The motor of a toy car points at its front axle, and this gear turns the drive through a right angle. Datum: the point in the car's middle where shaft and axle lines cross.

- Pinion: 7 teeth, module 0.55, 14.5° pressure angle, tip 5.4 mm, root 2.9 mm. It lies 6.5 to 11.8 mm along the shaft line.
- Axle: plain 2 mm steel. The gear sits right of the middle. A steel plate's inner face, at 14.6 mm to the right, can take thrust.
- The axle may float 0.25 mm to the left of its working position, and the mesh must stay free.
- Reduction at least 4.5 to 1. Torque at the gear up to 1.3 N mm.
- The floor is 14 mm below the axle; stay 2.5 mm clear of it.
- A child slides it along the axle by hand to set the mesh. It runs open and dry.
- Yearly need: 100,000.

With the floor 14 mm down, the gear can be 23 mm across at most. I take 36 teeth of module 0.55, which gives 5.14 to 1 and an outside diameter of 21.5 mm, 3.25 mm off the floor. Acetal runs dry, and moulding forms these face teeth without any cutting.

The teeth stand between diameters of 18.6 and 21.5 mm. Their tips are 1.8 mm from the middle, so they reach 0.9 mm into the pinion. The tip clearance is 0.35 mm, and a 0.25 mm float still leaves 0.1.

The mesh pushes the gear away from the pinion, so a slim hub runs out to 14.58 mm and rests on the plate. It also serves as a stop for setting, but sliding until it touches is not enough. The push first carries the axle 0.25 mm to the right, until the left wheel's hub stops it. The float to the left is then 0.5 mm, 0.15 more than the tip clearance, and the teeth run into the pinion's root. So lay a 0.25 mm card between the right wheel's hub and the plate, hold the wheel in against it, slide the gear until it touches the plate, and take the card out.

The bore is 2.06 mm with three crush ribs only 0.8 mm long. I estimate 13 N to slide it, which holds 13 N mm of torque, ten times the need.

The model, in CadQuery:

```python
"""Crown gear. z is the distance from the car's middle; the teeth point to -z."""

import cadquery as cq

AXLE_D = 2
BORE_PLAY = 0.06  # of the plain wire in hubs and crown gear
RIBS, RIB_GRIP, RIB_ARC, RIB_RAMP = 3, 0.1, 8, 0.5  # narrow crush ribs in those bores are so much tighter than the wire
AXLE_BORE = AXLE_D + BORE_PLAY
CROWN_RIB_L = 0.8
FRONT = dict(cheek=15.1)
LEAD_IN = 0.3
CROWN_TEETH = 36
CROWN_D, CROWN_INNER_D = 21.5, 18.6
CROWN_TIP, CROWN_ROOT, CROWN_WEB, CROWN_BACK = 1.8, 3.05, 3.9, 5.1  # from the car's middle
CROWN_TOOTH = [(CROWN_INNER_D / 2 + 0.02, 0.28, 0.55), (9.7, 0.42, 0.8), (CROWN_D / 2 - 0.05, 0.26, 1.26)]  # radius, thickness at tip and root
CROWN_HUB_D, CROWN_NOSE_D, CROWN_NOSE_GAP = 4.4, 3.9, 0.02
SHEET = 0.5
CROWN_HUB_END = FRONT["cheek"] - SHEET - CROWN_NOSE_GAP


def outline(corners):
    """A face through (x, y) or (x, y, corner radius)."""
    points = [c[:2] for c in corners]
    sketch = cq.Sketch().polygon([*points, points[0]])
    for x, y, radius in (c for c in corners if len(c) > 2):
        sketch = sketch.vertices(cq.selectors.NearestToPointSelector((x, y, 0))).fillet(radius).reset()
    return sketch


def bore_ribs(shaft, start, length):
    """The ribs in a bore for a shaft of that diameter, which enters along +z over their ramps."""
    bore, crest, ramp = (shaft + BORE_PLAY) / 2, (shaft - RIB_GRIP) / 2, start - RIB_RAMP
    rib = (
        cq.Workplane("XZ")
        .polyline([(bore + 0.1, ramp), (bore, ramp), (crest, start), (crest, start + length), (bore + 0.1, start + length)])
        .close()
        .revolve(RIB_ARC, (0, 0, 0), (0, 1, 0))
        .val()
    )
    return cq.Workplane("XY").polarArray(0, 0, 360, RIBS).eachpoint(lambda loc: rib.moved(loc))


outer, inner, bore = CROWN_D / 2, CROWN_INNER_D / 2, AXLE_BORE / 2
profile = outline([
    (inner, CROWN_ROOT), (outer, CROWN_ROOT), (outer - 0.05, CROWN_BACK, 0.3), (CROWN_HUB_D / 2, CROWN_BACK, 0.5), (CROWN_NOSE_D / 2, CROWN_HUB_END, 0.3),
    (bore + LEAD_IN, CROWN_HUB_END), (bore, CROWN_HUB_END - LEAD_IN), (bore, CROWN_WEB + LEAD_IN), (bore + LEAD_IN, CROWN_WEB), (inner - 0.2, CROWN_WEB, 0.3)])
gear = cq.Workplane("XZ").placeSketch(profile).revolve(360, (0, 0, 0), (0, 1, 0))

tooth = cq.Solid.makeLoft(
    [
        cq.Wire.makePolygon(
            [
                cq.Vector(radius, tip / 2, CROWN_TIP),
                cq.Vector(radius, root / 2, CROWN_ROOT),
                cq.Vector(radius, -root / 2, CROWN_ROOT),
                cq.Vector(radius, -tip / 2, CROWN_TIP),
            ],
            close=True,
        )
        for radius, tip, root in CROWN_TOOTH
    ],
    True,
)
teeth = cq.Workplane("XY").polarArray(0, 180 / CROWN_TEETH, 360, CROWN_TEETH).eachpoint(lambda loc: tooth.moved(loc))

result = gear.union(teeth).union(bore_ribs(AXLE_D, CROWN_HUB_END - LEAD_IN - CROWN_RIB_L, CROWN_RIB_L))
```
